Water reaches a spray gun's valve through this part, which runs down inside the plastic handle: 16 L/min at up to 255 bar. At the top it screws into a G1/4 port in a brass valve body, 13.2 mm deep, threaded for 11.1 mm, with a flat floor 11.8 mm across. At the bottom a hose plug with the same port screws on. The handle's lower end, with a 14 mm opening, is 132.2 mm below the port's floor, and the plug's face must stay just clear of it. A trigger latch also rests against the 14 mm outside. The gun is dropped, dragged and left wet. We make 4,000 guns a year.

Seamless S355 tube, 14 mm outside and 7 mm inside, stands the knocks and costs less than stainless. It is zinc-plated against rust. In the 7 mm bore the water runs at 7 m/s.

Both ends are alike, so the pipe can go in either way round. Each has 11 mm of G1/4 thread behind a plain nose, 11.2 mm across and 4.2 mm long. The nose meets the port's floor before the thread runs out, so the pipe comes tight at a known depth. The nose is also the thinnest wall, 2.1 mm, and at 255 bar it carries about 58 MPa of hoop stress.

That known depth sets the length. At 146.5 mm, with 13.2 mm inside the hose plug, the plug's face lies 1.1 mm below the handle. The pipe is cut, turned and threaded on a lathe, and sealant on the threads makes it tight.

CAD program (CadQuery, mm):

```python
"""Inlet pipe. Seamless tube with a G1/4 thread at each end."""

import cadquery as cq

PIPE_D = 14
PIPE_BORE = 7
PIPE_THREAD = 11
PIPE_NOSE, PIPE_NOSE_D = 4.2, 11.2  # a pipe comes tight when its nose meets the port's floor
INLET_PIPE_L = 146.5
G14 = (13.16, 1.337)


def turned(rows):
    """Revolves an outline of (diameter, height) rows about the Z axis."""
    return (
        cq.Workplane("XZ")
        .polyline([(d / 2, z) for d, z in rows])
        .close()
        .revolve(360, (0, 0, 0), (0, 1, 0))
    )


length = INLET_PIPE_L

end = [
    (PIPE_NOSE_D, 0),
    (PIPE_NOSE_D, PIPE_NOSE),
    (G14[0], PIPE_NOSE + 1),
    (G14[0], PIPE_NOSE + PIPE_THREAD + 2),
    (PIPE_D, PIPE_NOSE + PIPE_THREAD + 2.5),
]

result = turned([(PIPE_BORE, 0), *end, *[(d, length - z) for d, z in reversed(end)], (PIPE_BORE, length)])
```
